Please design the plate that carries one face of a crawler's track frame. Two stand in each track loop, 156 mm apart inside, and one shape must serve all four; we need 1,200 a year. x runs forward from the middle road wheel, z up from the ground.

Five M16 axle ends sit at x = 0, ±195 and ±390, z = 110, and should drop in from below. The drive axis is at x 515, z 203: a 100 mm spigot and four M12 bolts on a 120 mm circle, the first 15 degrees below forward. An M12 bolt for the idler's cheek sits at x −293, z 175. A joining plate meets the top edge at z 212, from x −365 to 272. Chassis tubes, 40 mm square, butt on at z 150, x −348, 154 and 432.

Expect 1.2 kN up per axle end and 2.9 kN rearward at the spigot. Mud gets everywhere. Stay between z 35 and 300, and within 108 mm of the drive axis at the nose.

Everything lies in one plane, so this is a flat laser-cut plate of S235, which also welds well to the chassis tubes. At 4.76 mm thick, an axle end presses on its slot with 1,200 / (16 × 4.76) = 16 MPa.

The axle slots are 16.5 mm wide and open downward. The ground load pushes each axle into the closed end, and a wheel can come out without dismantling the frame. The drive bore is 100.4 mm, so the spigot takes the track's pull at 6 to 10 MPa, depending on how deep it enters. That matters because only 3 mm of metal is left between this bore and the 13.5 mm bolt holes. The nose is a 74 mm radius round the drive axis.

Between the wheels the lower edge rises from z 83 to about z 133 in rounded scallops, which give mud a way out and leave a 79 mm deep strip above, or 55 mm of metal where a window pierces it. Two 24 mm windows and five 9 mm holes complete the outline.

The part in build123d (millimetres):

```python
"""Side plate, drawn in its side view: X is the brief's x, Y its z (height above the ground), and the thickness lies evenly about Z = 0."""

from math import acos, atan2, cos, degrees, dist, radians, sin
from build123d import *

PLATE = 4.76
CLEAR = {3: 3.4, 4: 4.5, 5: 5.5, 6: 6.6, 8: 9, 10: 11, 12: 13.5, 16: 16.5}  # clearance holes
DRIVE_BEARING = dict(bore=40, ring=53, width=49.2, back=8, spigot=100, deep=10, circle=120, hole=14, flange=145, thick=9, boss=92, high=26, grub=8, grub_in=8)  # UCFC 208
SPIGOT_PLAY = 0.4
WHEEL_R, WHEEL_Z, WHEEL_PITCH = 75, 110, 195
WHEEL_XS = [k * WHEEL_PITCH for k in range(-2, 3)]
AXLE_THREAD = 16
END_Z = 203
SPROCKET_X = 515
FRAME_TOP_Z, FRAME_TOP_X = 212, (-365, 272)
PLATE_BOTTOM_Z, PLATE_TAIL, PLATE_CHIN_X, PLATE_NOSE_R = 83, ((-440, 150), (-432, 83)), 428, 74
SCALLOP_HALF, SCALLOP_APEX_Z, SCALLOP_R = 53, 145, 22
PLATE_WINDOWS, PLATE_WINDOW_D = ((98, 170), (400, 226)), 24
DRAIN_OFFSET, DRAIN_Z, DRAIN_D = 42, 141, 9
DRIVE_BOLT_ANGLE = -15
CHEEK_BOLT = (-293, 175)


def outline(points, radii=0):
    """A face through the points, with one corner radius or one for each point."""
    radii = [radii] * len(points) if isinstance(radii, (int, float)) else radii
    with BuildSketch(mode=Mode.PRIVATE) as sketch:
        with BuildLine():
            Polyline(*points, close=True)
        make_face()
        for point, radius in zip(points, radii):
            if radius:
                fillet(sketch.vertices().sort_by_distance((*point, 0))[0], radius)
    return sketch.sketch


def polar(radius, angle, centre=(0, 0)):
    return centre[0] + radius * cos(radians(angle)), centre[1] + radius * sin(radians(angle))


def tangent_point(point, centre, radius, side):
    toward = degrees(atan2(point[1] - centre[1], point[0] - centre[0]))
    return polar(radius, toward + side * degrees(acos(radius / dist(point, centre))), centre)


def drive_bolt_points():
    return [polar(DRIVE_BEARING["circle"] / 2, DRIVE_BOLT_ANGLE + 90 * k, (SPROCKET_X, END_Z)) for k in range(4)]


sprocket, kink, chin = (SPROCKET_X, END_Z), (FRAME_TOP_X[1], FRAME_TOP_Z), (PLATE_CHIN_X, PLATE_BOTTOM_Z)
scallops = [point for x in WHEEL_XS[:-1] for point in (
    (x + WHEEL_PITCH / 2 - SCALLOP_HALF, PLATE_BOTTOM_Z), (x + WHEEL_PITCH / 2, SCALLOP_APEX_Z), (x + WHEEL_PITCH / 2 + SCALLOP_HALF, PLATE_BOTTOM_Z))]
points = [(FRAME_TOP_X[0], FRAME_TOP_Z), *PLATE_TAIL, *scallops, chin,
          tangent_point(chin, sprocket, PLATE_NOSE_R, 1), tangent_point(kink, sprocket, PLATE_NOSE_R, -1), kink]
with BuildPart() as plate:
    with BuildSketch():
        add(outline(points, [SCALLOP_R if z == SCALLOP_APEX_Z else 10 * (z == PLATE_BOTTOM_Z) for _, z in points]))
        with Locations(sprocket):
            Circle(PLATE_NOSE_R)
            Circle((DRIVE_BEARING["spigot"] + SPIGOT_PLAY) / 2, mode=Mode.SUBTRACT)
        with Locations(*((x, WHEEL_Z) for x in WHEEL_XS)):  # the axles drop in from below
            SlotCenterPoint((0, -WHEEL_R / 2), (0, 0), CLEAR[AXLE_THREAD], mode=Mode.SUBTRACT)
        with Locations(*drive_bolt_points(), CHEEK_BOLT):  # UCFC 208 pattern: the spigot takes the track's pull, so the bolts don't press on the thin webs
            Circle(CLEAR[12] / 2, mode=Mode.SUBTRACT)
        with Locations(*PLATE_WINDOWS):
            Circle(PLATE_WINDOW_D / 2, mode=Mode.SUBTRACT)
        with Locations(*((x + DRAIN_OFFSET, DRAIN_Z) for x in WHEEL_XS)):
            Circle(DRAIN_D / 2, mode=Mode.SUBTRACT)
    extrude(amount=PLATE / 2, both=True)

result = plate.part
```
